Job: cover the frame of a chain-driving servo mount on its front and four sides. Datum: the output axis, at the front face of the bearing carrier; x right, z up.

- Carrier: a 43.5 mm pilot, 1.5 mm high, on the axis; M4 threads on a 56 mm circle every 45 degrees except straight down.
- Side frames: outer faces 76.8 mm apart. Airframe brackets, 80 mm apart, are bolted to them through this part by 1/4 inch bolts 16.75 mm behind the datum, at z -18.5 and 31.5.
- Rear plate: 76.4 × 93.4 mm, centred at z 9.5, ending 34.5 mm behind, with a notch for the nut named below, 14 mm wide at x 20.75 and down to z 47; an actuator closes against it.
- The actuator slides on from behind, with a lid at z 58.5 and a nut, 10.4 mm across and 7 mm long, hanging from it at x 20.75, 23.5 mm behind.
- Damp, oil, dust. 400 a year.

The bolts clamp this cover between bracket and side frame, so the 1.6 mm left on each side sets the sheet: 1.5 mm, with 0.1 mm to slide on. 5052-H32 folds at that thickness round a 1.5 mm radius without cracking.

It is one laser-cut blank with four flanges folded back, open at the rear, with no die and no welding. Round reliefs of 4.3 mm radius at the front corners keep the bends from running into each other.

A 44 mm hole goes over the carrier's pilot with 0.25 mm all round and brings the cover near its place. Seven 4.4 mm holes follow the M4 threads. The side frames, with 0.1 mm a side, and the M4 screws, with 0.2 mm round them, then hold it closer than the pilot does. The bolt holes in the sides are 7 mm, so the bolts bear on the frames and not on thin sheet.

A slot 13 mm wide, open to the rear, lets the hanging nut slide in with the actuator. The flanges stop 0.4 mm short of the actuator, so the rear plate makes the contact. Wrinkle paint finishes it, but not all over: at 0.05 mm or more a coat, paint on both faces of a side would use up the 0.1 mm for sliding on, and under the brackets it would creep and slacken the bolts. So the whole inside is masked before painting, and so are the flat outsides of both sides, in full because the brief gives no outline for the brackets. The paint covers the front, top and bottom; the bare 5052 resists damp and oil by itself.

The model, in FreeCAD:

```python
"""Mount housing. Folded box, open at the rear, with relieved corners.
Wrinkle paint on the outside of front, top and bottom only: the inside and both sides are masked, for the fit and the airframe's bolts.
x is right, y to the rear and z up. y = 0 is the cover's front face, 1.5 mm ahead of the brief's datum, and z = 0 its underside, 39 mm below the output axis."""

import FreeCAD as App
import Part
from FreeCAD import Vector
from math import cos, radians, sin, tan


def polar(r, angle, about=(0, 0)):
    return (about[0] + r * cos(radians(angle)), about[1] + r * sin(radians(angle)))


def grid(xs, ys):
    return [(x, y) for x in xs for y in ys]


def circle_of(count, r, first=0, about=(0, 0)):
    return [polar(r, first + k * 360 / count, about) for k in range(count)]


OUTPUT = (0, 39)
SHEET, BEND_R = 1.5, 1.5
MOUNT_W, MOUNT_H = 80, 97
MOUNT_D, HOUSING_D = 36, 35.6  # the housing stops short of the actuator
CORNER_GAP, CORNER_RELIEF, CORNER_NOTCH_R = 0.2, 0.5, 4.3
FACE_HOLE = 44
GUARD_R = 28
GUARDS = [polar(GUARD_R, angle, OUTPUT) for angle in (0, 180)]
TOP_GUARD = polar(GUARD_R, 90, OUTPUT)
SPARE_HOLES = circle_of(4, GUARD_R, 45, OUTPUT)
GUARD_HOLES, GUARD_HOLE_D = [*GUARDS, TOP_GUARD, *SPARE_HOLES], 4.4
NUT_SLOT_W, NUT_SLOT_Y, NUT_SLOT_R = 13, 18, 3  # lets the right-hand bolt's nut in
CARRIER_T = 6
MOUNT_PLATE_T = 7
CARRIER_Y = SHEET + CARRIER_T
SIDE_Z = 45.5
SIDE_L = MOUNT_D - MOUNT_PLATE_T - CARRIER_Y
AIRFRAME_SPAN = 50
AIRFRAME_HOLE = 7
AIRFRAME_Y, AIRFRAME_Z = CARRIER_Y + SIDE_L / 2, (SIDE_Z - AIRFRAME_SPAN / 2, SIDE_Z + AIRFRAME_SPAN / 2)
CASE_X = -12
BOLT_Y = 25
BOLT_SPAN = 65.5
BOLTS = [(CASE_X + side * BOLT_SPAN / 2, BOLT_Y) for side in (-1, 1)]


def rounded(*corners):
    """A flat outline through corners (x, y) or (x, y, radius)."""
    points = [Vector(c[0], c[1], 0) for c in corners]
    arcs, ends = [], []
    for k, corner in enumerate(corners):
        p = points[k]
        if len(corner) == 2:
            arcs.append(None)
            ends.append((p, p))
            continue
        r = corner[2]
        before = (points[k - 1] - p).normalize()
        after = (points[(k + 1) % len(points)] - p).normalize()
        half = before.getAngle(after) / 2
        start, end = p + before * (r / tan(half)), p + after * (r / tan(half))
        middle = p + (before + after).normalize() * (r / sin(half) - r)
        arcs.append(Part.Arc(start, middle, end).toShape())
        ends.append((start, end))
    edges = []
    for k, arc in enumerate(arcs):
        edges.append(Part.LineSegment(ends[k - 1][1], ends[k][0]).toShape())
        if arc:
            edges.append(arc)
    return Part.Face(Part.Wire(edges))


def panel(xs, ys, r):
    return rounded((xs[0], ys[0], r), (xs[1], ys[0], r), (xs[1], ys[1], r), (xs[0], ys[1], r))


def span(middle, width):
    return (middle - width / 2, middle + width / 2)


def sink(mouths, direction, d, depth):
    """Holes of diameter d from each mouth."""
    return [Part.makeCylinder(d / 2, depth, mouth, direction) for mouth in mouths]


def block(xs, ys, zs):
    return Part.makeBox(xs[1] - xs[0], ys[1] - ys[0], zs[1] - zs[0], Vector(xs[0], ys[0], zs[0]))


def on(place, y):
    """At (x, z) and y."""
    return Vector(place[0], y, place[1])


bend = BEND_R + SHEET


def channel(width, length):
    """A folded U, open at the rear, with its length along z and centred on the origin."""
    outer, inner = width / 2, width / 2 - SHEET
    face = rounded(
        (-outer, HOUSING_D), (-outer, 0, bend), (outer, 0, bend), (outer, HOUSING_D),
        (inner, HOUSING_D), (inner, SHEET, BEND_R), (-inner, SHEET, BEND_R), (-inner, HOUSING_D),
    )
    face.translate(Vector(0, 0, -length / 2))
    return face.extrude(Vector(0, 0, length))


middle = Vector(0, 0, MOUNT_H / 2)
sides = channel(MOUNT_W, MOUNT_H - 2 * bend).translated(middle)
top_and_bottom = channel(MOUNT_H, MOUNT_W - 2 * bend)
top_and_bottom.rotate(Vector(0, 0, 0), Vector(0, 1, 0), 90)
top_and_bottom.translate(middle)

# behind the reliefs the flanges widen until they nearly meet
flange, short = (bend + CORNER_RELIEF, HOUSING_D), 2 * (SHEET + CORNER_GAP)
flanges = []
for side in (-1, 1):
    flanges.append(block(span(side * (MOUNT_W - SHEET) / 2, SHEET), flange, span(MOUNT_H / 2, MOUNT_H - short)))
    flanges.append(block(span(0, MOUNT_W - short), flange, span((MOUNT_H + side * (MOUNT_H - SHEET)) / 2, SHEET)))
housing = sides.multiFuse([top_and_bottom, *flanges]).removeSplitter()

rear = Vector(0, 1, 0)
cutters = sink([on(corner, 0) for corner in grid(span(0, MOUNT_W), (0, MOUNT_H))], rear, 2 * CORNER_NOTCH_R, bend + CORNER_RELIEF)
for side in (-1, 1):
    cutters += sink([Vector(side * MOUNT_W / 2, AIRFRAME_Y, z) for z in AIRFRAME_Z], Vector(-side, 0, 0), AIRFRAME_HOLE, SHEET)
cutters += sink([on(OUTPUT, 0)], rear, FACE_HOLE, SHEET)
cutters += sink([on(place, 0) for place in GUARD_HOLES], rear, GUARD_HOLE_D, SHEET)
nut_slot = panel(span(BOLTS[1][0], NUT_SLOT_W), (NUT_SLOT_Y, 2 * HOUSING_D), NUT_SLOT_R)
nut_slot.translate(Vector(0, 0, MOUNT_H))
cutters.append(nut_slot.extrude(Vector(0, 0, -SHEET)))

result = housing.cut(cutters).removeSplitter()
Part.show(result)
```
